Six of these half covers are needed a year for a demonstration humanoid, on the outside of the left upper arm and the inside of the right. Taking the shoulder pin and the arm's middle plane as datum, the arm's bone offers a side face 18 mm out with M4 threads at 110, 158 and 206 mm down, 11, 7 and 3 mm forward. Actuators 56 mm thick lie before and behind the bone, the front one from 54 forward and 33 down to 39 forward and 330 down, the rear one from 45 back and 265 down to 36.5 back and 17 down, all with the arm hanging straight; as the elbow bends, the front one's lower end swings out to 52 forward; visitors should see them, the front one's upper pin, with a 16 mm head on the arm's outer side and an M8 nut, 13 across flats, on the inner, must stay within reach, the elbow 300 down bends forward 90°, and the chest stands 53 mm from the middle plane.

The cover has to suggest an arm and still show two actuators, so I keep a strip along the bone and open long windows before and behind it. The front window begins 44 mm forward, the rear one 22 to 30 mm back. The half is at most 38.5 mm deep from the middle plane, which leaves 14.5 mm to the chest, and its 2.5 mm wall stays clear of the actuators' 28 mm radius, though by under 2 mm in front when the elbow is half bent.

PA12, printed and painted, suits six a year and lets the bosses grow from the inside of a curved wall. Three 11.5 mm bosses stand on the bone, with the M4 heads sunk in counterbores over 5 mm of nylon. An 18 mm hole lies over the front actuator's pin: with the cover on, a key reaches its head on the left arm, and a 13 mm socket less than 18 mm across reaches its nut on the right, where the head lies on the other side. The lower edge rises towards the front, to about 240 mm down, to make room for the bending forearm.

The part in CadQuery (millimetres):

```python
"""Upper arm shell left half."""

import math
import cadquery as cq

CLEAR = {2: 2.4, 2.5: 2.9, 3: 3.4, 4: 4.5, 5: 5.5, 6: 6.6, 8: 9}  # ISO 273 medium
HEAD = {2: (3.8, 1.5), 2.5: (4.5, 2), 3: (5.5, 2.5), 4: (7, 3), 5: (8.5, 4), 6: (10, 5), 8: (13, 6), 10: (16, 8)}  # ISO 4762: head, key
ARM_T, ARM_CHEEK = 24, 6
ARM_W = ARM_T + 2 * ARM_CHEEK
ELBOW_ANCHOR = (-54, -33)
ARM_SHELL_SCREWS = [(-11 + 4 * k, -110 - 48 * k) for k in range(3)]
LIMB_WALL = 2.5
SEAM = 0.1
UPPER_ARM = [(-292, 36, -76, 66, (2.6, 2.6), -4), (-230, 38.5, -85, 75, (2.6, 2.6), -4), (-130, 38, -81, 74, (2.6, 2.6), -4),
             (-50, 38, -78, 72, (2.6, 2.6), -4), (-12, 36, -73, 66, (2.6, 2.6), -4)]


def section(z, half, y0, y1, n, mid):
    """The outline across Z at z: half wide to each side at y = mid, y0 to y1 deep. n: 2 is an ellipse, 3 is full; (above, below)."""
    edges = []
    for high, power in zip((y1 - mid, y0 - mid), n):
        turns = [k * math.pi / 200 for k in range(201)]
        fine = [cq.Vector(half * math.copysign(abs(math.cos(t)) ** (2 / power), math.cos(t)),
                          mid + high * (abs(math.sin(t)) ** (2 / power) if 0 < t < turns[-1] else 0), z) for t in turns]
        run = [0]
        for a, b in zip(fine, fine[1:]):
            run.append(run[-1] + (b - a).Length)
        points = [fine[0]]
        for k in range(1, 12):
            s = run[-1] * k / 12
            i = sum(r <= s for r in run) - 1
            points.append(fine[i] + (fine[i + 1] - fine[i]) * ((s - run[i]) / (run[i + 1] - run[i])))
        points.append(fine[-1])
        ways = [cq.Vector(0, math.copysign(run[-1] / 12, way * high), 0) for way in (1, -1)]
        edges.append(cq.Edge.makeSpline(points, tangents=ways, parameters=list(range(13)), scale=False))
    return cq.Wire.assembleEdges(edges)


def even(rows, count):
    """Rows at even steps, on curves that pass through the given ones and never overshoot them."""
    flat = [(*r[:4], *r[4], r[5]) for r in rows]
    steps = [math.hypot(b[0] - a[0], max(abs(v - u) for u, v in zip(a[1:4], b[1:4]))) for a, b in zip(flat, flat[1:])]
    rates = [[(v - u) / h for u, v in zip(a, b)] for a, b, h in zip(flat, flat[1:], steps)]
    slopes = [rates[0], *([2 * p * q / (p + q) if p * q > 0 else 0 for p, q in zip(a, b)] for a, b in zip(rates, rates[1:])), rates[-1]]
    out = []
    for i in range(count):
        s, k = i * sum(steps) / (count - 1), 0
        while k < len(steps) - 1 and s > steps[k]:
            s, k = s - steps[k], k + 1
        t, h = s / steps[k], steps[k]
        r = [(1 + 2 * t) * (1 - t) ** 2 * a + t * (1 - t) ** 2 * h * p + t * t * (3 - 2 * t) * b + t * t * (t - 1) * h * q
             for a, b, p, q in zip(flat[k], flat[k + 1], slopes[k], slopes[k + 1])]
        out.append((*r[:4], (r[4], r[5]), r[6]))
    return out


def upright(rows, wall=0, count=12):
    """A smooth solid along Z through rows (z, half, y0, y1, n, mid).
    With a wall it is the room inside, which runs past the open ends."""
    if wall:
        near = [(rows[max(k - 1, 0)], rows[min(k + 1, len(rows) - 1)]) for k in range(len(rows))]
        rows = [(r[0], *(r[i] + way * wall * math.hypot(1, (b[i] - a[i]) / (b[0] - a[0])) for i, way in ((1, -1), (2, 1), (3, -1))), *r[4:])
                for r, (a, b) in zip(rows, near)]
        rows[0] = (rows[0][0] - 1, *rows[0][1:])
        rows[-1] = (rows[-1][0] + 1, *rows[-1][1:])
    return cq.Workplane(obj=cq.Solid.makeLoft([section(*r) for r in even(rows, count)]))


def across(corners):
    """A cut right across a limb, through corners (y, z, r)."""
    body = cq.Workplane("YZ", origin=(-250, 0, 0)).polyline([(y, z) for y, z, _ in corners]).close().extrude(500)
    for y, z, r in corners:
        if r:
            body = body.edges(cq.selectors.NearestToPointSelector((0, y, z))).fillet(r)
    return body


def pegs(d, points, start, end):
    """Cylinders along X at points (y, z)."""
    return cq.Workplane("YZ", origin=(start, 0, 0)).pushPoints(points).circle(d / 2).extrude(end - start)


def limb_half(rows, cuts, screws, foot, seat, size, *ports):
    """The half of a limb's shell on the +x side, with counterbored bosses that stand on the frame at x = foot."""
    side = cq.Workplane("YZ", origin=(SEAM, 0, 0)).rect(1000, 1000).extrude(200)
    room = upright(rows, LIMB_WALL).cut(pegs(HEAD[size][0] + 4.5, screws, foot, 80))
    shell = upright(rows).intersect(side).cut(room)
    for corners in cuts:
        shell = shell.cut(across(corners))
    shell = shell.cut(pegs(CLEAR[size], screws, 0, 80)).cut(pegs(HEAD[size][0] + 0.6, screws, foot + seat, 80))
    for port in ports:
        shell = shell.cut(port)
    return shell


def make_upper_arm_shell():
    front_window = [(-120, -45, 0), (-44, -45, 24), (-44, -210, 24), (-120, -210, 0)]
    rear_window = [(120, -52, 0), (22, -52, 20), (30, -250, 14), (120, -250, 0)]
    shoulder = [(-42, 0, 0), (-10, -24, 20), (120, -30, 0), (120, 0, 0)]
    elbow = [(-120, -240, 0), (-56, -244, 30), (10, -287, 20), (120, -280, 0), (120, -320, 0), (-120, -320, 0)]
    port = pegs(18, [ELBOW_ANCHOR], 15, 60)  # over the actuator's pin
    return limb_half(UPPER_ARM, [front_window, rear_window, shoulder, elbow], ARM_SHELL_SCREWS, ARM_W / 2, 5, 4, port)


result = make_upper_arm_shell()
```
